This shaft drives one end of a well-camera winch's cable drum and leads the signal cores out to a slip ring.

Positions are from the bearing's middle, positive toward the drum:
- Slip ring box: face at -15, 18 mm hole. Its rotor has a 10 mm stub, 11 long, and a 3 mm driving lug. A V-ring for a 16 mm shaft seals against the face and needs a shoulder at -8.3.
- Bearing: bore 20, inner ring to 14.5.
- Sprocket: bore 25, from 35.4 to 63.4, key 8 x 7 x 25.
- Drum hub: bore 25 H7, from 74 to 102, same key. No other shaft supports this end.
- Cable anchor: M16 x 1.5, 10 long, inside the drum.
- A core connector, 11.5 across and 58 long, lies inside with slack behind it.

Torque is 43 N m, 75 briefly; bending at the hub is 50 N m, rotating, and 116 N m briefly. Wet sites. 200 a year.

The cores need a passage and the drum needs a stiff seat, so the shaft is C45 tube, 28 x 8 mm. Its 12 mm bore clears the 11.5 mm connector and saves deep drilling. Bare C45 would rust on wet sites, so the shaft is zinc-plated.

The seats step up from the outer end: a 16 mm nose for the V-ring, 19.98 in the bearing, 24.98 under the sprocket. The hub's seat is 25.045 mm. A sliding fit there would work loose under rotating bending, so the hub is pressed on against the 28 mm collar.

Both keyways are 4 mm deep, which leaves 2.5 mm over the bore. At the hub's keyway the section modulus is about 1100 mm³, so 50 N m gives 45 MPa and the brief 116 N m gives 105 MPa.

The collar runs on to 205 mm. That leaves bore for a coil of slack cores, so the connector can be drawn out. M16 x 1.5 is cut 13 mm deep in that end, and a 3 mm slot in one side of the nose takes the lug.

All seats are turned in one chucking on a centre; keyways and slot share one milling set-up.

The model, in CadQuery:

```python
"""Drum shaft. Hollow: it carries the sprocket, holds the cable's anchor and leads the cores to the slip ring. It lies along Z, which runs toward the drum; the bearing's middle is at z = -285."""

import math
import cadquery as cq

PROFILE = 30
FRAME_L = 600
POST_X = (FRAME_L - PROFILE) / 2
EDGE = 0.5  # chamfer of turned edges
LEAD_IN = 1  # chamfer of spigots and shaft ends
BLOCK_BORE = 20
BLOCK_RING = (-6.5, 14.5)  # the inner ring's ends, from the middle
DRUM_X = 25
DRUM_W = 432  # between the flanges
FLANGE_T = 4  # of the drum's flanges
HUB_DISC_T = 8
HUB_L = 8  # outside the disc
HUB_BORE = 25
HUB_SPIGOT = HUB_DISC_T + FLANGE_T + 8
SHAFT_D = 28  # tube 28 x 8
SHAFT_BORE = 12
SHAFT_ENDS = (-302, 295)  # the left one reaches into the slip ring box's wall
SHAFT_NOSE_D = 16  # of that end, for the V-ring
V_RING = (3, 5.5, 6.7)  # V-16S: height, length on the shaft, fitted width
SHAFT_INNER_ENDS = (-80, 226)
SHAFT_FIT = 0.02  # sliding seats lie this much under their bores
HUB_PRESS = 0.045  # H7/s7: each hub alone takes its shaft's bending moment, so that seat lies this much over the bore
SHAFT_DOG = (3, 6)  # slot in the end that turns the slip ring; it ends under the V-ring, 2.7 short of the ring's back: width, depth
ANCHOR_THREAD = 16  # armour gland in the drum shaft's inner end
ANCHOR_PITCH = 1.5
ANCHOR_TAP = 13
ANCHOR_DRILL = 18
DRUM_KEY = (8, 7, 25)  # DIN 6885: width, height, length
DRUM_KEY_DEEP = 4
HUB_KEY_IN = 14  # its middle from the hub's outer end
CHAIN_X = -246
TOOTH_W = 7.2
SPROCKET_L = 28
BOX_X = -FRAME_L / 2  # the slip ring box's face
SIDES = (-1, 1)
FLANGE_XS = [DRUM_X + s * DRUM_W / 2 for s in SIDES]  # the flanges' inner faces
SHOULDER_X = POST_X - BLOCK_RING[1]
V_RING_X = BOX_X + V_RING[2]  # the shoulder behind it
HUB_INNER_XS = [x + s * (FLANGE_T + HUB_DISC_T - HUB_SPIGOT) for x, s in zip(FLANGE_XS, SIDES)]
SPROCKET_MID_X = CHAIN_X + (SPROCKET_L - TOOTH_W) / 2
DRUM_KEY_XS = [SPROCKET_MID_X, *[x + s * (HUB_SPIGOT + HUB_L - HUB_KEY_IN) for x, s in zip(HUB_INNER_XS, SIDES)]]


def drum_shaft_profile(side):
    """(radius, z) along one of the drum's two shafts, from the tip to the end inside the barrel; this one has side -1."""
    tip, hub, inner = SHAFT_ENDS[side > 0], HUB_INNER_XS[side > 0], SHAFT_INNER_ENDS[side > 0]
    journal, seat, tight = (BLOCK_BORE - SHAFT_FIT) / 2, (HUB_BORE - SHAFT_FIT) / 2, (HUB_BORE + HUB_PRESS) / 2
    shoulder, end, face = side * SHOULDER_X, tip if side > 0 else V_RING_X, hub + side * (HUB_SPIGOT + HUB_L)
    nose = [] if side > 0 else [(SHAFT_NOSE_D / 2 - EDGE, tip), (SHAFT_NOSE_D / 2, tip + EDGE), (SHAFT_NOSE_D / 2, end)]
    return [*nose, (journal - LEAD_IN, end), (journal, end - side * LEAD_IN), (journal, shoulder), (seat - EDGE, shoulder), (seat, shoulder - side * EDGE),
            (seat, face + side * LEAD_IN), (tight, face), (tight, hub), (SHAFT_D / 2, hub), (SHAFT_D / 2, inner + side * EDGE), (SHAFT_D / 2 - EDGE, inner)]


def drum_keyways(places):
    return (
        cq.Workplane("YZ", origin=(HUB_BORE / 2 - DRUM_KEY_DEEP, 0, 0))
        .pushPoints([(0, x) for x in places])
        .slot2D(DRUM_KEY[2], DRUM_KEY[0], 90)
        .extrude(SHAFT_D)
    )


bore, tip, inner, core = SHAFT_BORE / 2, SHAFT_ENDS[0], SHAFT_INNER_ENDS[0], (ANCHOR_THREAD - ANCHOR_PITCH) / 2
centre = [(bore, tip + LEAD_IN), (bore + LEAD_IN * math.tan(math.radians(30)), tip)]
tapped = [(ANCHOR_THREAD / 2, inner), (ANCHOR_THREAD / 2, inner - ANCHOR_TAP), (core, inner - ANCHOR_TAP), (core, inner - ANCHOR_DRILL), (bore, inner - ANCHOR_DRILL - (core - bore) / math.tan(math.radians(59)))]
dog = (
    cq.Workplane("YZ")
    .center(0, tip)
    .slot2D(2 * SHAFT_DOG[1], SHAFT_DOG[0], 90)
    .extrude(SHAFT_D)
)

result = (
    cq.Workplane("XZ")
    .polyline([*centre, *drum_shaft_profile(-1), *tapped])
    .close()
    .revolve(360, (0, 0, 0), (0, 1, 0))
    .cut(drum_keyways(DRUM_KEY_XS[:2]))
    .cut(dog)
)
```
